At the top of a cleanroom robot's lift shaft, a dust bellows ends on a ring that must not turn with the shaft. The piece to design closes that end and houses the bearing. Datum: the bearing's lower face, z = 0, upward.

- Bearing: 6203 with seals, 40 mm outside, 12 mm wide. The clamp ring below supports its outer race at z = 0.
- Shaft: 17 mm, ending at z = 20, hollow and open for a hose. A circlip, about 25 mm across, lies directly on the bearing.
- Clamp ring: 50 mm bore, 91 mm outside, top face at z = 5.6, six M4 threads on an 80 mm circle from 30°. A gasket adds 0.8 mm.
- Turning speed: 2,500°/s. Bellows force: about 20 N.
- It may not rise above the shaft's end.
- Wiped daily; 600 a year.

The bearing has to run true to the clamp ring, so the cap is a turned part in 6061-T6, with its bearing seat and 50 mm spigot cut in one chucking.

The 40 mm seat is 12 mm deep, as deep as the bearing is wide. A shoulder above it and the clamp ring below hold the outer race without a circlip in the bore. Over the shoulder a 35 mm recess, 2.2 mm high, leaves room for the circlip to turn with the shaft.

The bore then closes to 18 mm, half a millimetre clear of the shaft all round. This narrow gap keeps wipes off the bearing's seal, while the hose still passes down the shaft. It faces upward, so it does not keep liquid out: splashes that run in stay on the seal, which alone keeps them from the balls. The cap must therefore be wiped with a damp cloth, not a wet one.

The flange is 91 mm across, flush with the clamp ring, and 5.6 mm thick, with six 4.5 mm holes. The centre rises as a 59 mm boss to z = 20, level with the shaft's end. Its edge has a 1 mm chamfer for wiping. The cap is anodised.

CAD program (CadQuery, mm):

```python
"""Top cap, drawn upside down: z = 0 is the bearing's lower face, and the cap's top lies at z = -20."""

import cadquery as cq

PLAY, LEAD_IN = 0.015, 0.5  # a pilot's clearance on the radius; the chamfer of seats and spigots
GASKET = 0.8
JOURNAL_R = 8.5
BEARING_R = 20
BEARING_W = 12
BEARING_Z = 720
CLEARANCE = {4: 4.5}
CAP_TOP = 740
CAP_R = 29.5
CAP_FLANGE_TOP = 732
END_R = 45.5
PRESSER_T = 5.6
END_SPIGOT_R = 25

CAP_DEEP = CAP_TOP - BEARING_Z
CAP_FLANGE = CAP_FLANGE_TOP - BEARING_Z
SPIGOT = PRESSER_T + GASKET

cap = (
    cq.Workplane("XY", origin=(0, 0, -CAP_DEEP))
    .circle(CAP_R)
    .extrude(CAP_DEEP - CAP_FLANGE)
    .faces("<Z").edges().chamfer(1)
)

flange = (
    cq.Workplane("XY", origin=(0, 0, -CAP_FLANGE))
    .circle(END_R)
    .extrude(CAP_FLANGE - SPIGOT)
    .faces("<Z").edges().chamfer(LEAD_IN)
    .faces(">Z").edges().chamfer(0.3)
    .faces(">Z").workplane()
    .polarArray(40, 30, 360, 6)
    .hole(CLEARANCE[4])
)

spigot = (
    cq.Workplane("XY", origin=(0, 0, -SPIGOT))
    .circle(END_SPIGOT_R - PLAY)
    .extrude(SPIGOT)
)

# The inside: bearing seat, room for the circlip, and a close gap round the shaft.
result = (
    cap.union(flange)
    .union(spigot)
    .faces(">Z").workplane().hole(2 * (JOURNAL_R + 0.5))
    .faces(">Z").workplane().hole(2 * (BEARING_R - 2.5), BEARING_W + 2.2)
    .faces(">Z").workplane().hole(2 * BEARING_R, BEARING_W)
    .faces(">Z").edges().chamfer(LEAD_IN)
)
```
